Design the shaft that brings a belt's drive into the strain wave gear of a robot's elbow. Positions z are in mm from the inner face of the cheek, positive toward the pulley.

- Inner end: ball bearing 12 × 24 × 6 at z −41 to −35, free to slide in its housing.
- Gear's wave generator: bore 15, front face at z −4, set screws at z −19.5.
- Locating bearing: 15 × 28 × 7 at z 0.5 to 7.5. Its inner ring must hold the shaft both ways against 143 N.
- Lip seal for a 15 shaft, at z 9.5 to 13.5.
- Pulley: bore 14, z 16.5 to 37.5, set screws at z 32.5.
- Peak torque 3 N m; belt load about 200 N at z 22; 4,800 rpm.
- The bearings go on from the two ends; the wave generator has to run true.
- Runs in grease inside the seal. Quantity: 1,000 a year.

Diameters fall from a collar in the middle toward both ends, so each piece slides over smaller steps to its own seat. The collar, 19 mm across from z −4 to 0.5, stops the wave generator on one side and the locating bearing on the other. A snap ring in a 14.4 mm groove holds that bearing from outside.

The shaft is C45, 78.5 mm long, turned and then ground on its seats. Bearing seats are 0.01 mm over size for a light press; the seats for wave generator and pulley are 0.01 mm under. The seal's land is hardened against wear and is 14.9 mm, so the bearing passes over it freely.

One set screw of each pair bears on a flat 0.6 mm deep, which keeps its burr off the fit.

Strength is not the limit. At the snap ring's groove the belt bends the shaft with 200 × 14.5 = 2,900 N mm, about 10 MPa.

The model, in CadQuery:

```python
"""J3 input shaft."""

import cadquery as cq

SLIP = 0.01
BEARING_PRESS = 0.01
CAM_DEPTH = 4
CAM = 12
HUB_LENGTH = 7
HUB_Z = -CAM_DEPTH - CAM - HUB_LENGTH / 2
FLAT, SEAL_LAND = 0.6, 0.1              # a seal's land is h11, so that the bearing passes over it freely
SNAP_RING = (14.4, 1.2)                 # type SW, for a 15 mm shaft: groove, thickness
EDGE = 0.3
FLANGE_BEARING = (0.5, 7.5)
PULLEY_SCREW_Z = 32.5
START, END = -41, 37.5


def flat(d, z, length=7):
    """The flat that a set screw bears on."""
    return (
        cq.Workplane("XY")
        .box(FLAT + 0.1, 28, length, centered=(False, True, True))
        .translate((d / 2 - FLAT, 0, z))
    )


tail = (12 + BEARING_PRESS) / 2
hub_seat = (15 - SLIP) / 2
collar = 19 / 2
bearing_seat = (15 + BEARING_PRESS) / 2
groove = SNAP_RING[0] / 2
groove_end = FLANGE_BEARING[1] + SNAP_RING[1] + 0.1
seal_land = (15 - SEAL_LAND) / 2
pulley_seat = (14 - SLIP) / 2

# Corners (r, z), with a chamfer on each edge that stands proud
profile = [
    (0, START),
    (tail - EDGE, START),
    (tail, START + EDGE),
    (tail, -35),
    (hub_seat - EDGE, -35),
    (hub_seat, -35 + EDGE),
    (hub_seat, -CAM_DEPTH),
    (collar - EDGE, -CAM_DEPTH),
    (collar, -CAM_DEPTH + EDGE),
    (collar, FLANGE_BEARING[0] - EDGE),
    (collar - EDGE, FLANGE_BEARING[0]),
    (bearing_seat, FLANGE_BEARING[0]),
    (bearing_seat, FLANGE_BEARING[1]),
    (groove, FLANGE_BEARING[1]),
    (groove, groove_end),
    (seal_land, groove_end),
    (seal_land, 16.5 - EDGE),
    (seal_land - EDGE, 16.5),
    (pulley_seat, 16.5),
    (pulley_seat, END - EDGE),
    (pulley_seat - EDGE, END),
    (0, END),
]

result = (
    cq.Workplane("XZ")
    .polyline(profile)
    .close()
    .revolve(360, (0, 0), (0, 1))
    .cut(flat(15, HUB_Z))
    .cut(flat(14, PULLEY_SCREW_Z))
)
```
